- Clamps the front bearings' inner rings on a spindle shaft and forms the turning half of the nose seal.
- Datum: the shaft's front end. The shaft has an M30x1 thread to 12 mm, a relief to 14.5 mm, then a 30 mm journal.
- The first inner ring starts at 23 mm and is 36 mm across its land. The outer ring beside it stands still.
- Fixed covers surround the nut with a 42.5 mm bore from 7 to 12 mm and from 16 to 23 mm. Between them lies a chamber fed with clean air, which must escape forward through a narrow gap.
- Turns at 24,000 rpm, starting and braking hard, in coolant mist and chips.
- Goes on the shaft before the covers, and must stay within reach of tools once they are fitted.
- 1,500 a year.

The outside is 42 mm, which leaves 0.25 mm all round inside the covers. At 24,000 rpm the rim runs at 53 m/s, and the hoop stress is about 7,900 × 53² = 22 MPa, easy for stainless 304. The nut is turned from bar, with thread, pilot and end face cut in one chucking so that the face clamps square.

Behind the 12 mm thread a 30.05 mm pilot centres the nut on the journal. The last millimetre is reduced to 35 mm, so it presses on the inner ring and clears the outer one.

Four grooves, 1 mm deep, ring the outside. The one at 6 mm lies ahead of the covers and throws off drips. Those at 10 and 18.5 mm break up the leak path, and the one at 14 mm faces the air chamber.

Two spanner holes and two M3 holes for brass locking screws sit 2.7 mm from the front, clear of the covers. Each pair is opposed, for balance.

The model, in build123d:

```python
"""Nose nut."""

from math import cos, radians, sin
from build123d import *

EDGE = 0.3
SLIP = 0.05
M3 = (3, 0.5)
NOSE_THREAD = (30, 1)
RELIEF, UNDERCUT = 2.5, 0.6  # thread reliefs: width, and oversize in a nut
FRONT = (30, 47, 9, 36)  # 71906, back to back: they take the cutting thrust one way and the release force the other
FRONT_Z = 23
COLLAR_D = 35
NOSE_D = 42
NOSE_L = FRONT_Z - 1
NOSE_THREAD_L = 12
LABYRINTH_AT, LABYRINTH_D, LABYRINTH_W = (6, 10, 14, 18.5), 40, 1.5
SPANNER_D, SPANNER_AT, SPANNER_DEPTH, SPANNER_HOLES = 3, 2.7, 3, (0, 180)
LOCKS = (90, -90)
LOCK_DEPTH = 8


def section(*points):
    """Half section through the axis, from (diameter, z) corners."""
    with BuildSketch(Plane.XZ) as sketch:
        Polygon(*[(d / 2, z) for d, z in points], align=None)
    return sketch.sketch


def turned(*rows, mode=Mode.ADD):
    """Revolves rows of (diameter, z) or (diameter, from, to)."""
    points = [(d, z) for d, *places in rows for z in places]
    revolve(section((0, points[0][1]), *points, (0, points[-1][1])), Axis.Z, mode=mode)


def bored(*rows):
    turned(*rows, mode=Mode.SUBTRACT)


def groove(root, mouth, middle, width):
    a, b = middle - width / 2, middle + width / 2
    revolve(section((root, a), (mouth, a), (mouth, b), (root, b)), Axis.Z, mode=Mode.SUBTRACT)


def rims(builder, *corners):
    """The circular edges at these (diameter, z) corners."""
    circles = builder.edges().filter_by(GeomType.CIRCLE)
    return [e for e in circles for d, z in corners if abs(2 * e.radius - d) + (e.arc_center - (0, 0, z)).length < 1e-3]


def polar(circle, angles):
    return [(circle / 2 * cos(radians(a)), circle / 2 * sin(radians(a))) for a in angles]


def radial(radius, angles, z):
    return [Plane((x, y, z), x_dir=(0, 0, 1), z_dir=(-x, -y, 0)) for x, y in polar(2 * radius, angles)]


def drilled(mouths, d, depth):
    with Locations(*mouths):
        Cylinder(d / 2, depth, align=(Align.CENTER, Align.CENTER, Align.MIN), mode=Mode.SUBTRACT)


pilot = NOSE_THREAD_L + RELIEF
with BuildPart() as p:
    turned((NOSE_D, 0, NOSE_L), (COLLAR_D, NOSE_L, FRONT_Z))
    bored((NOSE_THREAD[0], 0, NOSE_THREAD_L), (FRONT[0] + UNDERCUT, NOSE_THREAD_L, pilot), (FRONT[0] + SLIP, pilot, FRONT_Z))
    chamfer(rims(p, (NOSE_D, 0)), EDGE)
    for z in LABYRINTH_AT:  # a drip groove, then the labyrinth grooves
        groove(LABYRINTH_D, NOSE_D, z, LABYRINTH_W)
    drilled(radial(NOSE_D / 2, SPANNER_HOLES, SPANNER_AT), SPANNER_D, SPANNER_DEPTH)
    drilled(radial(NOSE_D / 2, LOCKS, SPANNER_AT), M3[0], LOCK_DEPTH)

result = p.part
```
